- Datum: the button's axis, and the top of the board under it as z = 0; mm.
- Lamps on that board must show as an even ring of light round the button. The board ends 10 from the axis on the side opposite the shell's keyway.
- Shell: a hole 22.5 across, with a flat collar face at z = 5.5 looking down. The shell's top surface is at z = 9.9 on the axis and slopes by 7 degrees. A keyway 2.2 wide and 1.2 deep is cut in the collar, 10 to 13.5 from the axis, on the higher side.
- Button: 19.8 across, with a flange 22.8 across whose top rests at z = 3.5. This ring is its upper stop, against at most 4 N from the switch.
- The button's key, 2 wide, stands 1.5 above its flange, 9 to 10.9 from the axis, opposite the shell's keyway.
- The button travels 1.1 and must not jam when pressed at its edge.
- Fingers and spray; 50,000 a year.

The ring has three jobs: spread light, stop the button and keep it from turning. A milky polycarbonate does the first and is tough enough for the rest.

From below, a flange 26.4 mm across and 2 mm thick is glued against the shell's collar. It reaches 1.8 mm beyond the button's flange all round, so light from the board enters there. Opposite the shell's keyway, a board that ends 10 mm from the axis leaves about 70 degrees of this rim without a lamp, and the ring dimmer there. So the board's designer is asked to take it 4 mm further on that side, to 14 mm from the axis, and to set the lamps all round at 12.3 mm, midway between the edges of the button's flange and this one. The spigot rises through the hole and ends flush with the sloping shell, where about 1.2 mm of ring is visible.

The flange's underside lies at z = 3.5 and is the button's stop. The bore widens downward by 3 degrees a side. A button pressed at its edge can then tip without binding, while the gap at the top stays small.

Since the top slopes, the ring fits only one way round: a 2 mm key enters the shell's keyway. A slot 2.6 mm wide on the opposite side guides the button's key. The mould parts under the flange, so the line is hidden.

The part in CadQuery (millimetres):

```python
"""Light ring, in the robot's coordinates: the button's axis is at x = 80, y = 0, and the top of its board at z = 63."""

import math
import cadquery as cq

CROWN_Z = 78
CROWN_R = (630, 410)
PLATE = 2
DRAFT = 1
BUTTON_X = 80
BUTTON_D = 19.8
RING_D = 22.4
COLLAR_Z = 68.5
ROCK = 3


def tan(degrees):
    return math.tan(math.radians(degrees))


def dome():
    """All that lies under the crown, around the button."""
    points = [
        [cq.Vector(x, y, crown(x, y)) for y in range(-20, 21, 5)]
        for x in range(BUTTON_X - 20, BUTTON_X + 21, 5)
    ]
    top = cq.Face.makeSplineApprox(points, tol=1e-4)
    return cq.Workplane(obj=cq.Solid.extrudeLinear(top, cq.Vector(0, 0, -70)))


def crown(x, y=0):
    return CROWN_Z - x * x / (2 * CROWN_R[0]) - y * y / (2 * CROWN_R[1])


def post(at, root, tip, d, draft=DRAFT):
    """A boss or core pin along z, d across at its tip."""
    height = tip - root
    cone = cq.Solid.makeCone(d / 2 + height * tan(draft), d / 2, height, cq.Vector(*at, root))
    return cq.Workplane(obj=cone)


def rib(x, y, root, tip, draft=0.5):
    """A drafted block between two x and two y."""
    (x0, x1), (y0, y1) = sorted(x), sorted(y)
    grow = (tip - root) * tan(draft)
    return (
        cq.Workplane("XY", origin=((x0 + x1) / 2, (y0 + y1) / 2, root))
        .rect(x1 - x0 + 2 * grow, y1 - y0 + 2 * grow)
        .workplane(offset=tip - root)
        .rect(x1 - x0, y1 - y0)
        .loft(ruled=True)
    )


def span(middle, width):
    return middle - width / 2, middle + width / 2


def ring_keyway():
    return rib((BUTTON_X + 9, BUTTON_X + 11.7), span(0, 2.6), COLLAR_Z - PLATE - 1, COLLAR_Z + 0.4)


low = COLLAR_Z - PLATE
result = (
    post((BUTTON_X, 0), COLLAR_Z - 0.5, CROWN_Z, RING_D - 0.05, 0.6)
    .intersect(dome())
    .union(post((BUTTON_X, 0), low, COLLAR_Z, RING_D + 4))
    .union(rib((BUTTON_X - 12.6, BUTTON_X - 11), span(0, 2), COLLAR_Z - 0.5, COLLAR_Z + 1))
    .cut(post((BUTTON_X, 0), low, crown(BUTTON_X) + 2, BUTTON_D + 0.05, ROCK))
    .cut(ring_keyway())
)
```
